- Job: seal a flat, screwed-on metal lid on a robot's forearm against dust and splashing water (IP54).
- Seat: the floor of an oval recess, 96.6 x 82.6 mm, round an oval window of 80 x 60 mm.
- Gap between floor and lid when closed: 1 mm, held by two 4.5 mm round spacers on the short axis, 35.5 mm from the centre.
- Only two M3 screws close the lid, so the force available is small.
- Room temperature up to 45 °C, warmer inside the arm.
- The lid is opened now and then for repair. 1,000 a year.

Two small screws can't squeeze solid rubber round a perimeter this long, so the material is closed-cell EPDM sponge. At 1.5 mm free thickness the 1 mm gap compresses it by a third. The spacers take the screw force, so it can't be crushed further.

It is die-cut from sheet as one oval ring. Outside it measures 96 x 82 mm, so it drops into the recess; inside it follows the window. That leaves a land 8 mm wide at the ends and 11 mm at the screws. The extra width is needed there: a 4.6 mm hole clears each spacer and still leaves 3.2 mm of sponge on either side of it.

CAD program (FreeCAD, mm):

```python
"""Hatch gasket."""

import math
import FreeCAD as App
import Part
from FreeCAD import Vector

GASKET_FREE = 1.5
HATCH_SIZE = (48, 41)
HATCH_SCREW = 35.5
HATCH_WINDOW = (40, 30)
HATCH_SPACER = 4.5


def polar(r, angle):
    return r * math.cos(math.radians(angle)), r * math.sin(math.radians(angle))


def circle(r, count, start=0):
    return [polar(r, start + k * 360 / count) for k in range(count)]


HATCH_HOLES = circle(HATCH_SCREW, 2, 90)


def holes(points, diameter, start, end):
    """Round holes along Z, between two levels."""
    return [Part.makeCylinder(diameter / 2, end - start, Vector(x, y, start)) for x, y in points]


def ellipse(size, height):
    edge = Part.Ellipse(Vector(0, 0, 0), *size).toShape()
    return Part.Face(Part.Wire([edge])).extrude(Vector(0, 0, height))


gasket = ellipse(HATCH_SIZE, GASKET_FREE).cut(ellipse(HATCH_WINDOW, GASKET_FREE))
gasket = gasket.cut(holes(HATCH_HOLES, HATCH_SPACER + 0.1, 0, GASKET_FREE))

result = gasket
Part.show(result)
```
